The upright oil separator of an air compressor needs its lower end closed. The vessel holds 16 litres of hot oil under compressed air.

Requirements, with heights measured down from the seam with the shell:

- Shell: 300 mm outside, 5 mm wall. Its edge is bevelled at 30° down to a 1 mm root.
- A backing ring, 289.7 mm outside, reaches 15 mm below the seam.
- Drain boss: 36 mm in diameter, on the vessel's axis, with its top 95 mm down. All the oil must be able to run to it.
- Four legs, 75 mm wide, are trimmed to the part's curve 103 mm from the axis. They carry about 75 kg in all.
- The cabinet's deck is 189 mm down.
- Design pressure 13 bar; oil up to 110 °C.
- 300 vessels a year; press tools don't pay at that number.

Thirteen bar on a 290 mm bore rules out a flat end: at 5 mm thick and clamped at its rim it would see 0.75 × 1.3 × (145 / 5)² = 820 MPa. A half-ellipsoid a quarter as deep as it is wide carries the pressure mostly along its wall, with little bending. Its crown has an inside radius of 145² / 70 = 300 mm, so there, away from the drain hole, the stress is 1.3 × 300 / (2 × 5) = 39 MPa. A hemisphere would be too deep for the drain boss's height.

The head is spun from 5 mm P355, which avoids press dies at 300 a year. It matches the shell's wall, so there is no step at the seam.

A straight skirt of 25 mm gives the backing ring its 15 mm of seat. The rim is bevelled at 30° to a 1 mm root; with the shell's edge that makes a 60° V, which can be welded right through.

At the lowest point a 36 mm hole takes the drain boss, so the oil runs out.

CAD program (CadQuery, mm):

```python
"""Dished head. A 2:1 ellipsoidal head with a straight skirt; the seam lies on z = 0."""

import cadquery as cq

VESSEL_R = 150
VESSEL_T = 5
HEAD_SKIRT, HEAD_DEEP = 25, 75
ROOT_FACE = 1
SEAM_BEVEL = 2.3
DRAIN_BOSS_D = 36

inner_r = VESSEL_R - VESSEL_T

profile = (
    cq.Sketch()
    .push([(0, -HEAD_SKIRT)])
    .ellipse(VESSEL_R, HEAD_DEEP)
    .ellipse(inner_r, HEAD_DEEP - VESSEL_T, mode="s")
    .reset()
    .push([(DRAIN_BOSS_D / 2 + VESSEL_R / 2, -HEAD_SKIRT - VESSEL_R / 2)])
    .rect(VESSEL_R, VESSEL_R, mode="i")
    .reset()
    # The straight skirt, with the weld bevel on its outer edge
    .polygon(
        [
            (inner_r, -HEAD_SKIRT),
            (VESSEL_R, -HEAD_SKIRT),
            (VESSEL_R, -SEAM_BEVEL),
            (inner_r + ROOT_FACE, 0),
            (inner_r, 0),
            (inner_r, -HEAD_SKIRT),
        ]
    )
    .clean()
)

head = cq.Workplane("XZ").placeSketch(profile).revolve(360, (0, 0, 0), (0, 1, 0))

result = head
```
